A toy quadcopter of under 20 g needs its underside: it closes the body, holds the battery and is what lands. Heights are from the floor it stands on; x and y from the middle, nose at -y.

- Upper body: meets this part at 10. Outside each motor it has a barb 3.4 mm wide, top at 11.3, reaching 6.0 mm from the motor's axis on a pad of 5.65 mm radius.
- Motors at x, y = ±18: 6 mm cans, rear faces at 3.9. Two 0.4 mm leads leave each rear face and rise on the side toward the middle.
- Battery: up to 17 x 19 x 8 mm, long side along y, pressed down by foam.
- Board: underside at 12.2, 0.8 mm thick, notch 1.6 mm wide at (6.8, -10.5), lamps 18.5 mm out on the diagonals.
- Screws: 1.4 x 7 mm, heads 2.7 mm, 15.1 mm out on the diagonals, biting above 13.0 in the upper body's bosses, against which the board's top lies.
- Switch: under the board at the tail. Its knob, 1.3 mm wide, stands out at +y from 11.0 to 12.0 and is moved with a fingernail.
- Falls of 2 m; battery reached only with a tool; 200,000 a year.

At 200,000 a year I want one moulding from a plain two-part tool, in ABS, tough enough for falls and springy enough for clips.

The belly gives the largest battery 0.4 mm at each side, but 0.3 mm at the rib that carries the peg, over a 1.05 mm floor. Four cups take the motors' rear ends, with ribs 0.2 mm below the cans so that a hard landing is caught there. A duct 2.4 mm wide in each cup lets the leads rise, and flares at the top to gather them. Three short feet under each cup keep the belly 1.2 mm off the floor.

Each clip is a loop 0.95 mm thick that springs 0.3 mm over the barb. A slit behind it frees its legs over 3.7 mm; joined up to the seam, they would have 1.4 mm and break. Steel passes through the loop's window, so no slide is needed.

Posts rise to the board's underside and clamp it when the screws are driven from below. A 1.2 mm peg enters the board's notch, so the shell closes one way only. Small holes let the lamps show.

CAD program (FreeCAD, mm):

```python
"""Lower shell."""

import math
import FreeCAD as App
import Part
from FreeCAD import Vector

MOTOR_SQUARE = 36
POD_R = MOTOR_SQUARE / math.sqrt(2)
ARMS = (225, 315, 45, 135)  # rotors 1 to 4: near left, near right, far right, far left
SEAM_Z = 10
WALL, FLOOR, ROOT_R = 0.9, 1.05, 0.3
WAIST = 11.1  # from the middle to each scooped side, at the seam
SLEEVE_R = 4.5
SHOULDER_Z = 14.8
PAD_R = 5.65
BARB_Z = 11.3
SEAT_RING_R = 3.9
LEAD_IN = 0.3
BELLY_Z, HULL_STEPS = 1.2, 22
HULL = [(SEAM_Z, WAIST, WAIST, 15.5, 15.5, 2.63), (9.3, 11.07, 11.08, 15.5, 15.5, 2.6), (8.6, 11, 11.06, 15.4, 15.4, 2.4),
        (8.2, 10.95, 11.04, 14.6, 14.6, 1.8), (7.7, 10.85, 11.02, 12.8, 12.8, 1.8), (6.7, 10.55, 11, 10.6, 10.7, 2.1),
        (5.2, 10.1, 10.95, 8.4, 9, 2.45), (4, 9.9, 10.9, 7.55, 8.55, 2.55), (2.8, 9.85, 10.88, 7.4, 8.45, 2.6),
        (1.8, 9.6, 10.6, 7.3, 8.35, 2.4), (BELLY_Z, 8.85, 9.9, 7.2, 8.25, 1.75)]
HOLD = [(SEAM_Z + 0.6, 10.17, 10.17, 15.5, 15.5, 1.7), (9.9, 10.14, 10.14, 15.5, 15.5, 1.68), (9.4, 10.1, 10.12, 15.4, 15.4, 1.56),
        (9.1, 10.07, 10.1, 14.6, 14.6, 1.18), (8.6, 10, 10.09, 12.8, 12.8, 1.18), (7.4, 9.78, 10.06, 10.5, 10.6, 1.4),
        (5.8, 9.27, 10.01, 8.4, 9, 1.55), (4.3, 8.97, 9.96, 7.65, 8.65, 1.52), (3.1, 8.9, 9.93, 7.55, 8.55, 1.48),
        (2.5, 8.83, 9.85, 7.5, 8.5, 1.43), (BELLY_Z + FLOOR, 8.45, 9.45, 7.45, 8.45, 1.1)]  # the room inside, 0.4 clear of the largest cell
RIM_R, RIM_Z = 4.4, 8.4
CUP_R, CUP_FOOT_R, CUP_Z = 4.05, 3.95, 1.7
CUP_BORE_R = 3.15
CUP_FLOOR_Z = CUP_Z + FLOOR
FOOT_ANGLES, FOOT_W, FOOT_T = (0, 90, 270), 1.9, 1.1
NOTCH_W, NOTCH_R, NOTCH_Z = 1.6, 2.6, 4.1
BULGE_R, BULGE_X = 3, -1.5  # on the cup's inner side, round the duct
DUCT_R, DUCT_W, DUCT_MOUTH_W = 3.6, 2.4, 3  # the leads' way up beside the can, three times as wide as the pair
REST_W, REST_R, REST_PLAY = 1, 2.2, 0.2  # ribs under the motor
CLIP_IN_R, CLIP_R = PAD_R + 0.05, 6.65  # one wall thick, outside the pad
CLIP_W, CLIP_Z, CLIP_KNEE_Z, CLIP_ROOT_Z = 6.4, 12.3, 7, 5.1
CLIP_WINDOW_W, CLIP_CORNER_R, CLIP_PLAY = 3.8, 0.8, 0.1
CLIP_SLIT_Z = 7.3  # a slit frees the legs over 3.7, so that with their gussets they spring 0.3 over the barb at 1.8% of strain
NAIL_NOTCH_W, NAIL_NOTCH_H = 2, 0.8  # under the switch's knob
PEG_AT, PEG_D, PEG_Z = (6.8, -10.5), 1.2, 13.4  # enters a notch in the board, so that the shell closes one way only
SCREW_R = 15.1  # on the arms
SCREW_SEAT_Z, HEAD_BORE_D, SCREW_HOLE_D, POST_D, WELL_D, TIE_W = 9.1, 3, 1.6, 3.45, 4.6, 2.2
LAMP_R, LAMP_HOLE_D = 18.5, 1.2
VENT_W, VENT_L, VENT_X, VENT_Z, VENT_PITCH, VENTS = 1.1, 4, 7.3, 3.2, 2.4, 5
MOTOR_L = 10
MOTOR_TOP_Z = SHOULDER_Z - WALL
MOTOR_Z = MOTOR_TOP_Z - MOTOR_L
BOARD_Z = 12.2
BOARD_T = 0.8
BOARD_TOP_Z = BOARD_Z + BOARD_T
CELL_Z = BELLY_Z + FLOOR
ORIGIN, UP = Vector(0, 0, 0), Vector(0, 0, 1)


def polar(r, degrees):
    return r * math.cos(math.radians(degrees)), r * math.sin(math.radians(degrees))


def on_arms(r, z=0):
    """A place on each arm, with its x pointing outward."""
    return [App.Placement(Vector(*polar(r, a), z), App.Rotation(UP, a)) for a in ARMS]


def turned(angles):
    return [App.Placement(ORIGIN, App.Rotation(UP, a)) for a in angles]


def placed(shape, places):
    """A copy of the shape at each place."""
    return [shape.transformed(place.toMatrix()) for place in places]


def polygon(points, r=0, rounds=()):
    """A flat face, with the corners numbered in rounds rounded by r."""
    edges, ends = [], []
    for k, p in enumerate(points):
        if k not in rounds:
            ends.append((p, p))
            continue
        u = (points[k - 1] - p).normalize()
        v = (points[(k + 1) % len(points)] - p).normalize()
        half = u.getAngle(v) / 2
        start, end = p + u * (r / math.tan(half)), p + v * (r / math.tan(half))
        middle = p + (u + v).normalize() * (r / math.sin(half) - r)
        edges.append(Part.Arc(start, middle, end).toShape())
        ends.append((start, end))
    edges += [Part.LineSegment(ends[k - 1][1], ends[k][0]).toShape() for k in range(len(points))]
    return Part.Face(Part.Wire(Part.sortEdges(edges)[0]))


def ring_sector(profile, angle=360, r=0, rounds=()):
    """A profile of (radius, z) revolved by angle, evenly about +x."""
    section = polygon([Vector(x, 0, z) for x, z in profile], r, rounds)
    return section.rotated(ORIGIN, UP, -angle / 2).revolve(ORIGIN, UP, angle)


def radial_bar(r0, r1, width, z0, z1, draft=0):
    """A bar along +x from r0 to r1, that narrows by draft from z0 toward z1."""
    def section(z, inset):
        x0, x1, y = r0 + inset, r1 - inset, width / 2 - inset
        return Part.makePolygon([Vector(x0, -y, z), Vector(x1, -y, z), Vector(x1, y, z), Vector(x0, y, z), Vector(x0, -y, z)])

    return Part.makeLoft([section(z0, 0), section(z1, abs(z1 - z0) * math.tan(math.radians(draft)))], True, True)


def radial_prism(half_outline):
    """A profile of (y, z), mirrored about y = 0 and run outward along +x through a pod."""
    outline = [*half_outline, *[(-y, z) for y, z in half_outline[::-1]]]
    return polygon([Vector(0, y, z) for y, z in outline]).extrude(Vector(2 * SLEEVE_R, 0, 0))


def hull_section(z, waist_x, waist_y, cx, cy, r):
    """Four scooped sides, tangent to four rounds."""
    def touch(waist, along, across):
        scoop = (across ** 2 + (waist - along) ** 2 - r ** 2) / (2 * (r - waist + along))
        k = r / (r + scoop)
        return along + (waist + scoop - along) * k, across * (1 - k)

    a, b = touch(waist_x, cx, cy), touch(waist_y, cy, cx)[::-1]
    tip = Vector(cx, cy, 0) + Vector(b[1] - a[1], a[0] - b[0], 0).normalize() * r
    half = [(a[0], -a[1]), (waist_x, 0), a, (tip.x, tip.y), b, (0, waist_y), (-b[0], b[1]), (-tip.x, tip.y)]
    points = [Vector(s * x, s * y, z) for s in (1, -1) for x, y in half]
    return Part.Wire([Part.Arc(points[k], points[k + 1], points[(k + 2) % 16]).toShape() for k in range(0, 16, 2)])


def between(a, b, t):
    return tuple(u + (v - u) * t for u, v in zip(a, b))


def hull(rows):
    """A smooth solid, lofted through sections at even steps on a curve that the rows steer."""
    for _ in range(4):
        rows = [rows[0], *[between(a, b, t) for a, b in zip(rows, rows[1:]) for t in (0.25, 0.75)], rows[-1]]
    run = [0]
    for a, b in zip(rows, rows[1:]):
        run.append(run[-1] + math.dist(a[:3], b[:3]) + 0.3 * math.dist(a[3:], b[3:]))
    even = []
    for k in range(1, HULL_STEPS):
        s = run[-1] * k / HULL_STEPS
        i = max(j for j, start in enumerate(run) if start <= s)
        even.append(between(rows[i], rows[i + 1], (s - run[i]) / (run[i + 1] - run[i])))
    return Part.makeLoft([hull_section(*row) for row in (rows[0], *even, rows[-1])], True, False, False, 8)


def clip_window():
    return radial_bar(2, 8, CLIP_WINDOW_W + 0.2, CLIP_ROOT_Z - 1, BARB_Z + CLIP_PLAY, 1)


def clip_slit():
    return ring_sector([(RIM_R, SEAM_Z), (RIM_R + 0.04, CLIP_SLIT_Z), (CLIP_IN_R - 0.04, CLIP_SLIT_Z + 0.4), (CLIP_IN_R, SEAM_Z)],
                       130, ROOT_R, (1, 2))


def clip_loop():
    """The loop that clips over the barb, on its two gussets."""
    loop = ring_sector([(CUP_BORE_R, CLIP_ROOT_Z), (CLIP_R - 0.07, CLIP_ROOT_Z), (CLIP_R, CLIP_Z - CLIP_CORNER_R), (CLIP_R - 0.02, CLIP_Z), (CLIP_IN_R + 0.2, CLIP_Z),
                        (CLIP_IN_R, CLIP_Z - 0.3), (CLIP_IN_R, SEAM_Z), (CUP_BORE_R, SEAM_Z)], 130)
    front = polygon([Vector(0, -CLIP_W / 2 + 0.15, CLIP_ROOT_Z - 1), Vector(0, CLIP_W / 2 - 0.15, CLIP_ROOT_Z - 1),
                     Vector(0, CLIP_W / 2, CLIP_Z), Vector(0, -CLIP_W / 2, CLIP_Z)], CLIP_CORNER_R, (2, 3))
    loop = loop.common(front.extrude(Vector(CLIP_R + 1, 0, 0)))
    below = polygon([Vector(1, -CLIP_W, CLIP_ROOT_Z - 0.1), Vector(CLIP_R + 1, -CLIP_W, CLIP_ROOT_Z - 0.1),
                     Vector(CLIP_R + 1, -CLIP_W, CLIP_KNEE_Z + 0.7), Vector(1, -CLIP_W, CLIP_ROOT_Z + 0.1)])
    loop = loop.cut(below.extrude(Vector(0, 2 * CLIP_W, 0)))
    return loop.cut(clip_window())


def cup():
    """The outside of one motor cup, with its feet, the leads' duct and the clip."""
    feet = Part.makeCompound(placed(radial_bar(2, 5, FOOT_W, CUP_Z + 0.5, 0, 2), turned(FOOT_ANGLES)))
    feet = feet.common(ring_sector([(CUP_FOOT_R - FOOT_T + 0.1, 0), (CUP_FOOT_R - 0.1, 0), (CUP_FOOT_R, CUP_Z), (CUP_FOOT_R - FOOT_T, CUP_Z)]))
    pod = ring_sector([(0, CUP_Z), (CUP_FOOT_R, CUP_Z), (CUP_R, RIM_Z - 0.6), (RIM_R - 0.1, RIM_Z), (RIM_R, SEAM_Z), (0, SEAM_Z)])
    pod = pod.fuse(Part.makeCone(BULGE_R - 0.05, BULGE_R + 0.06, RIM_Z + 0.6 - CUP_Z, Vector(BULGE_X, 0, CUP_Z)))
    pod = pod.fuse(feet)
    return pod.fuse(clip_loop().cut(clip_slit())).removeSplitter()


def cup_notches():
    return Part.makeCompound(placed(radial_bar(NOTCH_R, 5, NOTCH_W, CUP_Z - 0.5, NOTCH_Z, 1), turned((45, 135, 225, 315))))


def duct():
    """The leads' way up the cup's inner side. Its mouth flares, and gathers them as the shell goes on."""
    floor, half, throat = CUP_FLOOR_Z, DUCT_W / 2, SEAM_Z - 1.2
    way = ring_sector([(0, floor), (DUCT_R - 0.04, floor), (DUCT_R + 0.04, throat), (RIM_R, SEAM_Z - 0.4), (RIM_R + 0.02, SEAM_Z), (0, SEAM_Z)], 120)
    way = way.common(radial_prism([(half - 0.04, floor), (half + 0.04, throat), (DUCT_MOUTH_W / 2, SEAM_Z)]))
    return way.rotated(ORIGIN, UP, 180)


def cup_bore():
    bore = ring_sector([(0, CUP_FLOOR_Z), (CUP_BORE_R - 0.07, CUP_FLOOR_Z), (CUP_BORE_R, SEAM_Z - 2 * LEAD_IN), (CUP_BORE_R + LEAD_IN, SEAM_Z), (0, SEAM_Z)])
    bore = bore.fuse(duct()).removeSplitter()
    return bore.cut(placed(radial_bar(REST_R, 3.5, REST_W, CUP_FLOOR_Z, MOTOR_Z - REST_PLAY, 1), turned(FOOT_ANGLES)))


def vents():
    """Two rows of slots under the cell."""
    x, y, z = (VENT_L - VENT_W) / 2, VENT_W / 2, BELLY_Z - 0.5
    a, b, c, d = Vector(-x, -y, z), Vector(x, -y, z), Vector(x, y, z), Vector(-x, y, z)
    outline = [Part.LineSegment(a, b), Part.Arc(b, Vector(VENT_L / 2, 0, z), c),
               Part.LineSegment(c, d), Part.Arc(d, Vector(-VENT_L / 2, 0, z), a)]
    slot = Part.Face(Part.Wire([curve.toShape() for curve in outline])).extrude(Vector(0, 0, VENT_Z - BELLY_Z + 0.5))
    return [slot.translated(Vector(side * VENT_X, (k - (VENTS - 1) / 2) * VENT_PITCH, 0)) for side in (-1, 1) for k in range(VENTS)]


def nail_notch():
    return radial_bar(WAIST - 2, WAIST + 1, NAIL_NOTCH_W, SEAM_Z + 0.5, SEAM_Z - NAIL_NOTCH_H, 2).rotated(ORIGIN, UP, 90)


def make_lower_shell():
    room = hull(HOLD)
    room = room.cut(placed(Part.makeCylinder(SEAT_RING_R, 3), on_arms(POD_R, RIM_Z)))
    # screw wells, tied to both walls of the arm
    wells = on_arms(SCREW_R, SEAM_Z + 1)
    well = Part.makeCone(WELL_D / 2 + 0.15, WELL_D / 2, 8, Vector(0, 0, -8)).rotated(ORIGIN, UP, 90)  # its seam lies in a tie
    room = room.cut(placed(well, wells))
    room = room.cut(placed(radial_bar(-TIE_W / 2, TIE_W / 2, 8, 0, -7, -0.5), wells))
    # the rib on which the peg stands
    rib = radial_bar(-PEG_D / 2 - 0.02, 2, PEG_D + 0.04, SEAM_Z + 1, CELL_Z + 0.2, -0.5)
    room = room.cut(rib.rotated(ORIGIN, UP, -90).translated(Vector(*PEG_AT, 0)))

    pods = on_arms(POD_R)
    shell = hull(HULL).fuse(placed(cup(), pods))
    shell = shell.cut(room)
    shell = shell.cut(placed(cup_bore(), pods))
    shell = shell.cut(placed(cup_notches(), pods))
    # posts that press the board against the upper body's bosses
    shell = shell.fuse(placed(Part.makeCone(POST_D / 2 + 0.05, POST_D / 2, BOARD_Z - SEAM_Z), on_arms(SCREW_R, SEAM_Z)))
    peg = ring_sector([(0, SEAM_Z), (PEG_D / 2, SEAM_Z), (PEG_D / 2 - 0.08, PEG_Z - LEAD_IN), (PEG_D / 2 - 0.25, PEG_Z), (0, PEG_Z)])
    shell = shell.fuse(peg.translated(Vector(*PEG_AT, 0)))
    screws = on_arms(SCREW_R, SCREW_SEAT_Z)
    shell = shell.cut(placed(Part.makeCone(HEAD_BORE_D / 2 + 0.1, HEAD_BORE_D / 2, 8, Vector(0, 0, -8)), screws))
    shell = shell.cut(placed(Part.makeCylinder(SCREW_HOLE_D / 2, BOARD_TOP_Z - SCREW_SEAT_Z), screws))
    shell = shell.cut(placed(Part.makeCylinder(LAMP_HOLE_D / 2, 4, Vector(0, 0, -4)), on_arms(LAMP_R, SEAM_Z)))
    shell = shell.cut(vents())
    shell = shell.cut(nail_notch())
    return shell.removeSplitter()


result = make_lower_shell()
Part.show(result)
```
